- It holds two spring rollers on the end of a gantry carriage. Their fabric covers shield the track's top and front.
- Datum: y from the beam's middle, z from the top cover's surface; everything bolts to a plane across the track.
- Carriage: end face from z −34 to −54, with M6 threads at z −44, y ±70 and ±210.
- Top roller: case 60 x 60, from z 2 to −58, M6 at z −20, y −244, −24 and 196. It lies over the carriage's screws.
- Front roller: case 60 x 60, upright, from y −310 to −370, M6 at y −332, z −85 and −185.
- The covers pull 120 N and 50 N away from the carriage.
- Spatter and dust.
- 40 pieces a year.

The two rollers lie at right angles in one plane, so one flat L-shaped plate can hold both. It is cut by laser from 8 mm S235, and no bend or weld has to be kept square.

The long limb is 628 x 58 and the hanging one 58 wide and 225 high overall. At 58 mm the bar ends level with the underside of the top roller's case and stays 2 mm below its top.

The top roller covers the four screws to the carriage, so these are countersunk. The roller screws come from the other side through 6.6 mm holes.

The front roller hangs outside the last carriage screw: at that screw's countersink, 50 N × 102 mm over 44.6 × 8² / 6 = 476 mm³ gives 11 MPa. The plate is painted.

CAD program (build123d, mm):

```python
"""Cover bar, drawn flat: x and y are the brief's y and z. The rollers lie against the face at z = 0, the carriage against the one at z = 8."""

from collections import namedtuple
from build123d import *

UP, DOWN, RIGHT, LEFT, BACK, FRONT = (Vector(v) for v in [(0, 0, 1), (0, 0, -1), (1, 0, 0), (-1, 0, 0), (0, 1, 0), (0, -1, 0)])
PITCH = {3: 0.5, 4: 0.7, 5: 0.8, 6: 1, 8: 1.25, 10: 1.5, 12: 1.75, 16: 2, 20: 2.5}
CLEARANCE = {3: 3.4, 4: 4.5, 5: 5.5, 6: 6.6, 8: 9, 10: 11, 12: 13.5, 16: 17.5, 20: 22}
COUNTERBORE = {3: 6, 4: 8, 5: 10, 6: 11, 8: 14, 10: 18, 12: 20}
COLUMN_H = 2455
BASE_T = 25
CAP_T = 20
CAP_Z = BASE_T + COLUMN_H
BEAM_H = 400
BEAM_Z = CAP_Z + 2 * CAP_T
BEAM_TOP = BEAM_Z + BEAM_H
SEAT_T = 10
BLOCK_H = 48
TRACK_Z = BEAM_TOP + SEAT_T
CARRIAGE_X = 1125
PLATE_LEFT = -300
PLATE_T = 20
CARRIAGE_Z = TRACK_Z + BLOCK_H + PLATE_T
BRACKET_T = 8
COVER_FRONT = -312
COVER_REAR = 258
COVER_TOP = 3032
COVER_SKIRT = 225
COVER_RIGHT = CARRIAGE_X + PLATE_LEFT - BRACKET_T
COVER_STRIP = (3, 32)
COVER_SLIT = 6
COVER_BAR_YS = (-210, -70, 70, 210)
ROLLER = 60
ROLLER_LIP = 2
Holes = namedtuple("Holes", "spots way d depth kind through sink pitch runout", defaults=[0, 0])  # way points out of the metal


def clear(spots, way, screw, depth, sunk=0):
    return Holes(spots, way, CLEARANCE[screw], depth, "drill", True, (COUNTERBORE[screw], sunk) if sunk else None)


def countersunk(spots, way, screw, depth):
    return Holes(spots, way, CLEARANCE[screw], depth, "countersink", True, (2.24 * screw, 0))


def tapped(spots, way, screw, depth, through=False, fine=0):
    return Holes(spots, way, screw, depth, "tap", through, None, fine or PITCH[screw])


def facing(at, way):
    return Plane(origin=at, x_dir=BACK if abs(way.X) > 0.99 else RIGHT if abs(way.X) < 0.01 else UP, z_dir=way)


def cutter(*points):
    """What a tool takes away under a face, from its outline (diameter, depth)."""
    return Solid.revolve(Face(Wire.make_polygon([(d / 2, 0, -z) for d, z in [(0, 0), *points, (0, points[-1][1])]])), 360, Axis.Z)


def drill(*patterns):
    holes = []
    for h in patterns:
        mouth, tip = [(h.d, 0)], []
        if h.kind == "countersink":
            mouth = [(h.sink[0], 0), (h.d, (h.sink[0] - h.d) / 2)]
        elif h.sink:
            mouth = [(h.sink[0], 0), h.sink, (h.d, h.sink[1])]
        if h.kind == "tap" and not h.through:
            tip = [(h.d - h.pitch, h.depth + k * h.pitch) for k in (0, 2)]
        elif h.runout:
            tip = [(h.d, h.depth + h.runout)]
        elif h.kind == "ream" and not h.through:
            tip = [(h.d - 0.2, h.depth + k) for k in (0, 1)]
        hole = cutter(*mouth, (h.d, h.depth), *tip)
        holes += [facing(spot, h.way) * hole for spot in h.spots]
    if holes:
        add(holes, mode=Mode.SUBTRACT)


Cover = namedtuple("Cover", "plane wide strip screws side")
TOP_COVER = Cover(Plane((0, COVER_FRONT + COVER_SLIT, COVER_TOP)), *[COVER_REAR - COVER_FRONT - COVER_SLIT] * 2, (62, 282, 502), -1)
FRONT_COVER = Cover(facing((0, COVER_FRONT, COVER_TOP - COVER_SKIRT), FRONT), COVER_SKIRT, COVER_SKIRT - COVER_STRIP[1] - COVER_SLIT, (40, 140), 1)


def roller_holes(c):
    return tapped([Vector(COVER_RIGHT, y, c.side * ROLLER / 3) for y in c.screws], RIGHT, 6, 10)


def across_the_track(holes, z):
    """Both covers' screws in the flat of the bar."""
    spots = [c.plane.from_local_coords(spot) for c in (TOP_COVER, FRONT_COVER) for spot in holes(c).spots]
    return [Vector(spot.Y, spot.Z - COVER_TOP, z) for spot in spots]


COVER_BAR_HOLES = [clear(across_the_track(roller_holes, BRACKET_T), UP, 6, BRACKET_T),
                   countersunk([Vector(y, CARRIAGE_Z - PLATE_T / 2 - COVER_TOP) for y in COVER_BAR_YS], DOWN, 6, BRACKET_T)]

deep, hanging = ROLLER - ROLLER_LIP, (Align.MIN, Align.MAX)
with BuildPart() as bar:
    with BuildSketch():
        with Locations((COVER_FRONT - deep, 0)):
            Rectangle(COVER_REAR - COVER_FRONT + deep, deep, align=hanging)
            Rectangle(deep, COVER_SKIRT, align=hanging)
    extrude(amount=BRACKET_T)
    drill(*COVER_BAR_HOLES)

result = bar.part
```
